Three or four fingers work one half of a pair of cloth shears through this grip, pushing with up to 147 N toward +y. From the pivot axis as origin, with z = 0 in the middle of the grip, a finished steel tang arrives near (42, 3), filling z = -3 to 0, and forks at x = 46 mm into two prongs 3.4 mm thick and 3.6 to 5 mm wide, which step to the middle plane within about 20 mm, the lower ending near (114, -4) and the upper near (106, 20); the fingers need an opening between them at least 60 mm long and 18 mm wide over its middle. When the shears shut, a pip 2.6 mm across on the thumb's grip must land on this one at (78, 20), on a face tilted 9 degrees from the x axis. Hands are damp, the shop moulds no plastic over 7 mm thick, and it needs 100,000 a year.

The prongs already carry the force, so the grip can be a skin round them. I mould it straight over the tang in polypropylene with 30% glass, which shrinks little on the steel. Nothing is left to fasten, and the fork keys it against pulling off.

The opening is 72 mm long and about 20 mm wide over its middle. The bars are rounded, up to 14 mm thick along the bottom and 11 to 12 mm along the top, where the fingers push. With steel inside, the plastic stays under the limit; the thickest is at the far end, past the prongs.

The mould parts at z = 0, and the walls lean back from there, so the opening has no undercut. A lug on the upper bar gives the pip a flat landing, drafted 1.5 degrees both ways and blended into the bar. A small flat at the far end is where the gate is cut off.

CAD program (build123d, mm):

```python
"""Finger handle, laid out from the pivot axis; the last step moves its origin to (42, 3), on the tang."""

import math
from functools import cache
from build123d import *

LENGTH = 240
BLADE_T = 3  # even from bevel to handle, with no thinning of the back toward the tip
SET, RIDE_X, TIP_LAND = 0.35, 15, 1
TIP_X = -115.5  # both tips end level
RUNOUT_X, RUNOUT_R, RUNOUT_Y = -17.5, 2.5, 20  # where the grinding wheel leaves the edge, and how far it stands off
BEVEL_ANGLE, BEVEL_LAND = 17, 0.7  # the wide bevel, and the thickness that it leaves at the edge
FINGER_EDGE_ANGLE = 40  # the knife edge
EDGE_STOCK = 0.6  # sharpening takes this off the outline, and with it the torn edge of the blank
FINGER_OUTLINE = [
    (TIP_X, 0.8, 0.5), (-52, -8.9, 400), (14.5, -8.5, 7), (23, -3, 15), (32.5, -3, 3),
    (36.5, -1.5, 4), (44.5, -8, 10), (57.5, -22, 19), (98, -15.5, 80), (115.3, -5.5, 2), (113, -1.9, 2), (98, -11, 75), (57.5, -17, 14),  # the tang's outer prong
    (46, -4, 6), (46.5, 4, 6), (106.5, 18.3, 2), (105.5, 22.4, 2), (62, 12, 50), (49, 9.3, 3),  # its inner prong
    (46, 11, 3), (-58, 11.4, 600), (TIP_X, 4.2, 1.5),
]
FACE_STOCK = 0.2  # ground off each face after hardening, and the warp with it
STRIP_T = BLADE_T + 2 * FACE_STOCK
FINGER_JOGGLE = Location((45, 1), -20)
JOGGLE_ANGLE, JOGGLE_R, JOGGLE_LEAD = 6, 7, 1  # inside radius; the first corner's distance from the end of the grinding
JOGGLE_RUN = BLADE_T / 2 / math.tan(math.radians(JOGGLE_ANGLE))
PIVOT_D = 6
KEY_FLATS = 5
HEAD_D = 11
FINGER_BORE = [(48.5, -3), (54.5, -10.5), (66, -13), (90, -9), (111, -1.5), (120.5, 11), (112.5, 17.5), (101, 15.3), (86, 11.7), (68, 7.7), (54.5, 3.5)]
FINGER_ROWS = [
    (0, 30.5, -3.5, 3, 1, 6, 1.8, 4.2),
    (1.5, 35, -4.5, 3, 1, 6, 2.7, 4.5),
    (3.5, 42.5, -8.5, 3, 1.5, 6.3, 5, 5.5),
    (6, 49.5, -16, 3, 3.3, 6.6, 6.5, 6.5),
    (11, 61, -22.5, 3.3, 5.5, 7, 7, 7),
    (21.5, 81, -21, 3.3, 5.5, 7, 7, 7),
    (32, 99.5, -16, 3, 5, 6.6, 6.6, 6.6),
    (41.5, 114.5, -7.5, 2.8, 3.8, 6, 6, 6),
    (47.5, 124, 3, 2.3, 2.5, 5, 5, 5),
    (53.5, 122.5, 17.5, 2.4, 2, 4.3, 4.3, 4.3),
    (58.5, 112.5, 23.5, 3, 2, 5, 5, 5),
    (64.5, 101, 22.5, 2.8, 2, 5.5, 5, 5.8),
    (70.5, 91, 20.1, 3.1, 2, 5.7, 5.4, 6),
    (73, 87, 19.3, 3.2, 2, 5.8, 5.5, 6),
    (75, 83.3, 19, 3.2, 1.5, 5.8, 5, 5.4, 0.1),  # five rows blend the stop lug into the bar
    (77.2, 79.5, 20.5, 3.2, 0.8, 5.8, 4.9, 4.9, 0.4),
    (79.3, 76, 21.3, 3.2, 0.7, 5.9, 4.7, 4.7, 0.5),
    (81, 73.2, 19, 3.2, 0.8, 5.9, 4.7, 4.7, 0.4),
    (82.2, 71.3, 16.4, 3.2, 1.5, 6, 5.2, 5.6, 0.1),
    (83.5, 69, 15.3, 3.2, 2, 6, 5.5, 6.2),
    (85.5, 65.5, 14.4, 3.2, 2, 6.1, 5.4, 6.2),
    (91.5, 55, 12.3, 3.5, 1.7, 6.2, 4.5, 5.8),
    (95, 45, 10, 3.5, 1, 6, 2.2, 5),
    (97.3, 36.5, 4.5, 3.2, 1, 6, 1.8, 4.8),
    (99, 31, -1, 3, 1, 6, 1.8, 4.3),
]
ROUND_RIM = 90
LEAN = 10
FINGER_ROOT = Vector(42, 3)
FINGER_GATE = Plane((124.7, 9), z_dir=(-1, 0, 0))
STOP = Location((78, 20), 9)
LUG_L, LUG_REACH, DRAFT = 12, 9, 1.5  # the flat faces lie within this length and height
SLOPE = math.tan(math.radians(DRAFT))


def outline(corners):
    """A face from corners (x, y, radius)."""
    with BuildSketch() as sketch:
        with BuildLine():
            FilletPolyline([c[:2] for c in corners], radius=[c[2] for c in corners], close=True)
        make_face()
    return sketch.face()


def wheel_room(corners, side):
    """The room beside a cutting edge in which the grinding wheel runs: from past the tip to the run-out."""
    tip, belly, heel = (Vector(c[:2]) for c in corners[:3])
    start = tip + (tip - belly) * 0.1
    end = belly + (heel - belly) * (RUNOUT_X - belly.X) / (heel.X - belly.X)
    others = [(end.X, end.Y), (end.X, side * RUNOUT_Y), (start.X, side * RUNOUT_Y)]
    return outline([(start.X, start.Y, RUNOUT_R), corners[1], *((x, y, RUNOUT_R) for x, y in others)])


def bevels(edge_angle):
    """The edge and the wide bevel: how far inside the outline each starts, at what height, and its angle."""
    return [(EDGE_STOCK, 0, edge_angle), (EDGE_STOCK / 2, BEVEL_LAND, BEVEL_ANGLE)]


def set_arc(side):
    """The hollow of an inner face, as (x, z)."""
    return SagittaArc((TIP_X + TIP_LAND, 0), (RIDE_X, 0), side * SET)


def ground_blade(corners, side, edge_angle, joggle):
    """A blade above (side 1) or below (side -1) the riding face."""
    middle = side * BLADE_T / 2
    with BuildPart() as blade:
        with BuildSketch(Plane(joggle * Plane.XZ.location)):  # seen edgewise: the joggled tang and the ground plate
            with BuildLine():
                FilletPolyline((0, middle), (JOGGLE_LEAD, middle), (JOGGLE_LEAD + JOGGLE_RUN, 0), (LENGTH, 0), radius=JOGGLE_R + STRIP_T / 2)
            trace(line_width=STRIP_T)
            with Locations((-LENGTH / 2, middle)):
                Rectangle(LENGTH, BLADE_T)
        extrude(amount=LENGTH, both=True)
        extrude(Pos(Z=-STRIP_T) * outline(corners), 2 * STRIP_T, dir=(0, 0, 1), mode=Mode.INTERSECT)
        room = wheel_room(corners, side).outer_wire()
        for inset, z, angle in bevels(edge_angle):
            levels = [(inset, z), (inset + BLADE_T / math.tan(math.radians(angle)), z + BLADE_T)]
            loft([Pos(Z=side * h) * Face(room.offset_2d(d)) for d, h in levels], ruled=True, mode=Mode.SUBTRACT)
        with BuildSketch(Plane.XZ):  # the set
            with BuildLine():
                arc = set_arc(side)
                Polyline(arc @ 0, arc @ 0 - (0, side), arc @ 1 - (0, side), arc @ 1)
            make_face()
        extrude(amount=RUNOUT_Y, both=True, mode=Mode.SUBTRACT)
    return blade.part


def key_section(play=0):
    """A round with two flats, which face the tips and the handles."""
    with BuildSketch() as key:
        Circle((PIVOT_D - play) / 2)
        Rectangle(KEY_FLATS - play, HEAD_D, mode=Mode.INTERSECT)
    return key.face()


@cache
def make_finger_blade():
    with BuildPart() as blade:
        add(ground_blade(FINGER_OUTLINE, -1, FINGER_EDGE_ANGLE, FINGER_JOGGLE))
        extrude(key_section(), BLADE_T, both=True, mode=Mode.SUBTRACT)  # keyed hole
    return blade.part


def rounding(rim):
    """Points (across, up), from (0, 0) to (1, 1), on the arc from the parting line to the rim."""
    turns = [math.radians(LEAN + (rim - LEAN) * k / 6) for k in range(7)]
    arc = [(math.cos(t) - math.cos(turns[0]), math.sin(t) - math.sin(turns[0])) for t in turns]
    return [(u / arc[-1][0], v / arc[-1][1]) for u, v in arc]


def section(bore, rim, side, percent, x, y, inner, outer, half, height, depth, sag=0):
    """One side of a row, as points across the bore's rounding, the crown and the outer rounding."""
    start = bore.position_at(percent / 100)
    across = Vector(x, y) - start
    inner, outer, fall = inner / across.length, outer / across.length, half - (height if side > 0 else depth)
    strips = [[(inner * u, v) for u, v in rounding(rim)],
              [(inner + (1 - outer - inner) * k / 4, 1 - sag / half * math.sin(k * math.pi / 4) ** 2) for k in range(5)],
              [(1 - outer * u, v) for u, v in rounding(ROUND_RIM)]]
    return [[start + across * u + Vector(0, 0, side * v * (half - fall * u * u)) for u, v in strip] for strip in strips]


def ring(bore, rows, rim):
    """A smooth ring: its skin is lofted through closed rails that run round it through all rows."""
    spacing = [row[0] for row in rows] + [100]
    skin = []
    for side in (1, -1):
        for strips in zip(*(section(bore, rim, side, *row) for row in rows)):
            rails = [Wire(Edge.make_spline(list(points), periodic=True, parameters=spacing)) for points in zip(*strips)]
            skin += Shell.make_loft(rails).faces()
    return Solid(Shell(skin)).fix()


def stop_face(side, back=0):
    """The room in front of a lug's flat face, which is drafted both ways from the parting."""
    lean = back + LUG_REACH * SLOPE
    with BuildPart() as room:
        with BuildSketch(Plane(STOP * Plane.YZ.location)):
            corners = [(-LUG_REACH, -LUG_REACH), (lean, -LUG_REACH), (back, 0), (lean, LUG_REACH), (-LUG_REACH, LUG_REACH)]
            Polygon([(side * y, z) for y, z in corners[::side]], align=None)
        extrude(amount=LUG_L / 2, both=True)
    return room.part


@cache
def finger_grip():
    with BuildPart() as grip:
        add(ring(Edge.make_spline([Vector(p) for p in FINGER_BORE], periodic=True), FINGER_ROWS, ROUND_RIM))
        split(bisect_by=FINGER_GATE)
        add(stop_face(-1), mode=Mode.SUBTRACT)
    return grip.part


blade = make_finger_blade()
grip = finger_grip()
root = FINGER_ROOT

with BuildPart() as handle:
    with Locations(-root):
        add(grip)
        add(blade, mode=Mode.SUBTRACT)

result = handle.part
```
